Compressed air at 2 to 7 bar, normally 4, has to become a supersonic jet that draws the vacuum in a small ejector. Air use at 4 bar is limited to 50 l/min.

The nozzle is pressed into the plastic sleeve of the receiver that catches the jet. The sleeve's bore is 5 ± 0.04 mm and parallel for its first 3 mm. Measured from the sleeve's end face, which stops the nozzle, the receiver's inlet is 7 mm in. The jet should cross 1.5 mm of open space before it, and suction holes open into the sleeve from 3.3 mm to 6.5 mm. Behind the sleeve the nozzle has 5.1 mm of length, the last 3.6 mm of it in a 7.05 mm bore, where a 4.5 × 1.5 O-ring seals it against the supply. 1,500 a year.

The throat decides air use. At 0.95 mm it has 0.71 mm² and passes about 0.71 × 5 bar absolute × 0.2 = 0.71 l/s, or 42 l/min. From there a 12° cone opens to 1.3 mm so that the air goes on accelerating. The 0.5 mm radius between throat and cone is what a 1 mm ball mill leaves: the wall turns out by 18° at the throat and is back to the cone's 6° within about 0.1 mm.

Such a small, smooth passage suits turned aluminium. A 2.5 mm hole drilled from behind keeps the throat short; throat and cone are then cut in one holding, the cone with a ball mill.

A 5.1 mm pilot, 3 mm long, presses into the sleeve and centres the jet. The 6.9 mm shoulder sets the depth: the tip stands 5.5 mm inside, 1.5 mm from the receiver. Beyond the pilot the nose slims from 3.4 to 2.4 mm to leave the suction holes free. The O-ring's groove is 4.65 mm across, which squeezes the cord by a fifth.

CAD program (FreeCAD, mm):

```python
"""Jet nozzle. A Laval nozzle; the air runs along +z.

Origin: the middle of its rear face. The shoulder that meets the sleeve's end face lies at z = 4.7.
"""

import math
import FreeCAD as App
import Part
from FreeCAD import Vector

THROAT_D, JET_EXIT_D, JET_EXIT_ANGLE, JET_BLEND_R, JET_INLET_D, JET_INLET_L = 0.95, 1.3, 12, 0.5, 2.5, 7
JET_L, JET_D, JET_GROOVE_D, JET_GROOVE, JET_SHOULDER = 10.2, 6.9, 4.65, (0.8, 2.8), 4.7
SLEEVE_D = 5
JET_TIGHT = 0.1
JET_PILOT_L = 3


def tan(degrees):
    return math.tan(math.radians(degrees))


def revolved(wire):
    """A body of revolution about the z axis, from its closed outline in the XZ plane."""
    return Part.Face(wire).revolve(Vector(0, 0, 0), Vector(0, 0, 1), 360)


def turned(profile):
    """A body of revolution about the z axis, from its outline as (radius, height)."""
    points = [Vector(r, 0, z) for r, z in profile]
    return revolved(Part.makePolygon(points + points[:1]))


def rod(steps):
    """A solid body of revolution through (diameter, height) steps."""
    return turned([(0, steps[0][1]), *[(d / 2, z) for d, z in steps], (0, steps[-1][1])])


JET_PILOT_D = SLEEVE_D + JET_TIGHT
JET_OUTSIDE = [(JET_D - 0.4, 0), (JET_D, 0.2), (JET_D, JET_SHOULDER), (JET_PILOT_D, JET_SHOULDER), (JET_PILOT_D, JET_SHOULDER + JET_PILOT_L - 0.5),
               (JET_PILOT_D - 0.3, JET_SHOULDER + JET_PILOT_L), (3.4, JET_SHOULDER + JET_PILOT_L), (2.4, JET_L)]
JET_BLEND_Z = JET_L - JET_EXIT_D / 2 / tan(JET_EXIT_ANGLE / 2) + JET_BLEND_R / math.sin(math.radians(JET_EXIT_ANGLE / 2))  # centre of the radius between throat and cone


def on_blend(angle):
    """The point of the blend radius at an angle (in radians) below its centre."""
    return Vector(JET_BLEND_R * math.cos(angle), 0, JET_BLEND_Z - JET_BLEND_R * math.sin(angle))


funnel = JET_INLET_L + (JET_INLET_D - THROAT_D) / 2 / tan(59)
throat_angle = math.acos(THROAT_D / 2 / JET_BLEND_R)
cone_angle = math.radians(JET_EXIT_ANGLE / 2)
throat_end = on_blend(throat_angle)
cone_start = on_blend(cone_angle)

outline = Part.makePolygon([
    cone_start,
    Vector(JET_EXIT_D / 2, 0, JET_L),
    Vector(0, 0, JET_L),
    Vector(0, 0, 0),
    Vector(JET_INLET_D / 2, 0, 0),
    Vector(JET_INLET_D / 2, 0, JET_INLET_L),
    Vector(THROAT_D / 2, 0, funnel),
    throat_end,
])
blend = Part.Arc(throat_end, on_blend((throat_angle + cone_angle) / 2), cone_start).toShape()
bore = revolved(Part.Wire([*outline.Edges, blend]))

jet = rod(JET_OUTSIDE)
jet = jet.cut(turned([(JET_GROOVE_D / 2, JET_GROOVE[0]), (JET_D, JET_GROOVE[0]), (JET_D, JET_GROOVE[1]), (JET_GROOVE_D / 2, JET_GROOVE[1])]))
jet = jet.cut(bore)

result = jet
Part.show(result)
```
